We need the lid that closes a small servo from below, protects its circuit board and lets the lead out. Take the lid's outer face as height 0.

The case above is 23 x 12 mm and meets the lid at 6.3. It has a rebate 0.85 deep in the inner half of its 0.9 mm wall, 17 mm long at both sides and 6 mm wide at the motor's end. The board, 18.4 x 9.8 mm, hangs on solder joints with its underside at 1.3; solder tails reach down to 1.0. It must survive a 1 m drop.

The lead is 3.3 mm wide and 1.1 thick, and leaves through the end opposite the motor, centred at 4.6. A 3.7 mm wide tongue clamps it from above, down to 5.05. The lead must fold down inside a 23.5 x 12.5 mm panel cut-out.

Four screws on 21 x 10 mm have heads 1.8 across and 0.9 high, seated at 1.0. Make 300,000 a year, without mould slides.

The screws leave only 0.35 mm of wall beside their 1.3 mm holes, so I mould the lid in nylon, which fills such thin sections. The heads sit in corner recesses 1.0 mm deep and stay 0.1 mm below the face.

The floor is 0.8 mm thick, which clears the solder tails by 0.2 mm. Ledges along both sides rise to 1.2 mm, so in a drop the board's edges land on them after 0.1 mm instead of hanging on the solder.

The lead's slot is a notch open at the rim, 3.8 mm wide there and with its floor at 4.15 mm. The mould's core can form it without a slide, and the lead is laid in from above. With the tongue at 5.05 mm the lead is squeezed to 0.9 mm. Below the slot a groove 0.9 mm deep takes the folded lead, and the end wall is thickened behind it.

Lips 0.7 mm high enter the rebates. The gate sits in a shallow dimple in the outer face.

The part in build123d (millimetres):

```python
"""Bottom cover."""

from build123d import *

LENGTH = 23
WIDTH = 12
CORNER_R = 0.5
EDGE_R = 0.25
LOWER_SEAM = 6.3
WALL = 0.9
DRAFT, LIP_DRAFT = 0.5, 3  # degrees
FIT = 0.05  # a side, between the case parts
POST_D = 2.6  # round each case screw
ROOM_R, FLOOR_R = 0.45, 0.3  # inside corners
RECESS_WALL = 0.65  # round each screw recess
DECK, DECK_T = 14.9, 0.8
DECK_UNDER = DECK - DECK_T
LEAD_GAP = 0.9
FLOOR = 0.8
LEDGE_W = 0.8  # along both sides, under the board's edges
RECESS, RECESS_DEPTH, RECESS_R = 2.3, 1, 1.1
GROOVE_W, GROOVE_DEPTH = 3.8, 0.9
SLOT_W = 3.8
DIMPLE_X, DIMPLE_D, DIMPLE_DEPTH = 1, 2.4, 0.25
GATE_D = 1
SPIGOT_H, SPIGOT_LONG, SPIGOT_SHORT = 0.7, 17, 6  # half-wall lips in the lower seam
SCREW_PITCH_X, SCREW_PITCH_Y = 21, 10
SCREW_HOLE_D = 1.3  # at the lower seam
MOTOR_L = 12
BOARD_T = 0.8
BOARD_TOP = DECK_UNDER - MOTOR_L
BOARD_Z = BOARD_TOP - BOARD_T
BOARD_PLAY = 0.1  # over its ledges
LEAD_Z = 4.6
ON_BASE = (Align.CENTER, Align.CENTER, Align.MIN)


def level(z):
    return Plane.XY.offset(z)


def drafted(outline, start, end, angle=DRAFT):
    """An outline drawn from one height to another, narrowing on its way by the mould's draft."""
    pull = Plane((0, 0, start), z_dir=(0, 0, end - start))
    prisms = [Solid.extrude(level(start) * face, (0, 0, end - start)) for face in outline.faces()]
    return Compound([p.draft([f for f in p.faces() if abs(f.normal_at().Z) < 0.5], pull, angle) for p in prisms])


def hollow(outline, start, floor):
    """A drafted room with rounded corners at its floor."""
    room = drafted(outline, start, floor).solid()
    return room.fillet(FLOOR_R, room.edges().group_by(Axis.Z)[-1 if floor > start else 0])


def screw_places():
    return GridLocations(SCREW_PITCH_X, SCREW_PITCH_Y, 2, 2)


def screw_holes(end):
    """The ways of the case screws, from the lower seam up or down."""
    with BuildSketch() as holes:
        with screw_places():
            Circle(SCREW_HOLE_D / 2)
    return drafted(holes.sketch, LOWER_SEAM, end)


def case_outline(length=LENGTH):
    with BuildSketch() as case:
        RectangleRounded(length, WIDTH, CORNER_R)
    return case.sketch


def room_outline(inset=0, end_wall=WALL):
    """The inside of the case, with a screw post in each corner; end_wall is the wall at the lead's end."""
    with BuildSketch() as room:
        with Locations(((end_wall - WALL) / 2, 0)):
            Rectangle(LENGTH - WALL - end_wall - 2 * inset, WIDTH - 2 * WALL - 2 * inset)
        with screw_places():
            Circle(POST_D / 2 + inset, mode=Mode.SUBTRACT)
        fillet(room.vertices(), ROOM_R)
    return room.sketch


def spigot_outline(grow):
    """The inner half of the wall, along both sides and the motor's end."""
    with BuildSketch() as lips:
        Rectangle(SPIGOT_LONG + 2 * grow, WIDTH - WALL + 2 * grow)
        Rectangle((LENGTH - WALL) / 2 + grow, SPIGOT_SHORT + 2 * grow, align=(Align.MIN, Align.CENTER))
    return lips.sketch


def lead_slot():
    """The notch in the bottom cover's rim."""
    with BuildSketch() as slot:
        with Locations((-LENGTH / 2, 0)):
            Rectangle(2 * (GROOVE_DEPTH + 1.5 * WALL), SLOT_W)
    return drafted(slot.sketch, LOWER_SEAM, LEAD_Z - LEAD_GAP / 2, LIP_DRAFT)


with BuildPart() as cover:
    add(drafted(case_outline(), LOWER_SEAM, 0))
    fillet(cover.edges().group_by(Axis.Z)[0], EDGE_R)
    # Room for the board, with a wall round each screw recess
    add(hollow(room_outline(end_wall=GROOVE_DEPTH + WALL), LOWER_SEAM, FLOOR), mode=Mode.SUBTRACT)
    corner = RECESS + RECESS_WALL
    with BuildSketch(level(FLOOR)):
        with GridLocations(LENGTH, WIDTH, 2, 2):
            RectangleRounded(2 * corner, 2 * corner, RECESS_R + RECESS_WALL)
        Rectangle(LENGTH - WALL, WIDTH - WALL, mode=Mode.INTERSECT)
    extrude(amount=RECESS_DEPTH + RECESS_WALL - FLOOR)
    # The board hangs on its solder joints; two ledges back its whole length in a knock
    with BuildSketch(level(FLOOR)):
        Rectangle(LENGTH - 2 * RECESS - RECESS_WALL, WIDTH - WALL)
        Rectangle(LENGTH, WIDTH - 2 * (WALL + LEDGE_W), mode=Mode.SUBTRACT)
    extrude(amount=BOARD_Z - BOARD_PLAY - FLOOR)
    # Lips that enter the middle case
    with BuildSketch(mode=Mode.PRIVATE) as lips:
        add(spigot_outline(-FIT))
        Rectangle(LENGTH - 2 * WALL, WIDTH - 2 * WALL, mode=Mode.SUBTRACT)
    add(drafted(lips.sketch, LOWER_SEAM, LOWER_SEAM + SPIGOT_H, LIP_DRAFT))
    # Recesses and holes of the case screws
    with BuildSketch(mode=Mode.PRIVATE) as recesses:
        with GridLocations(LENGTH, WIDTH, 2, 2):
            RectangleRounded(2 * RECESS, 2 * RECESS, RECESS_R)
    add(drafted(recesses.sketch, 0, RECESS_DEPTH, LIP_DRAFT), mode=Mode.SUBTRACT)
    add(screw_holes(RECESS_DEPTH), mode=Mode.SUBTRACT)
    # Groove and slot of the lead
    with BuildSketch(mode=Mode.PRIVATE) as groove:
        with Locations((-LENGTH / 2, 0)):
            RectangleRounded(2 * GROOVE_DEPTH, GROOVE_W, CORNER_R)
    add(drafted(groove.sketch, 0, LEAD_Z - LEAD_GAP / 2), mode=Mode.SUBTRACT)
    add(lead_slot(), mode=Mode.SUBTRACT)
    # Dimple, with the stub of the gate in it
    with Locations((DIMPLE_X, 0, 0)):
        Cone(DIMPLE_D / 2, DIMPLE_D / 2 - 2 * DIMPLE_DEPTH, DIMPLE_DEPTH, align=ON_BASE, mode=Mode.SUBTRACT)
        Cylinder(GATE_D / 2, DIMPLE_DEPTH, align=ON_BASE)

result = cover.part
```
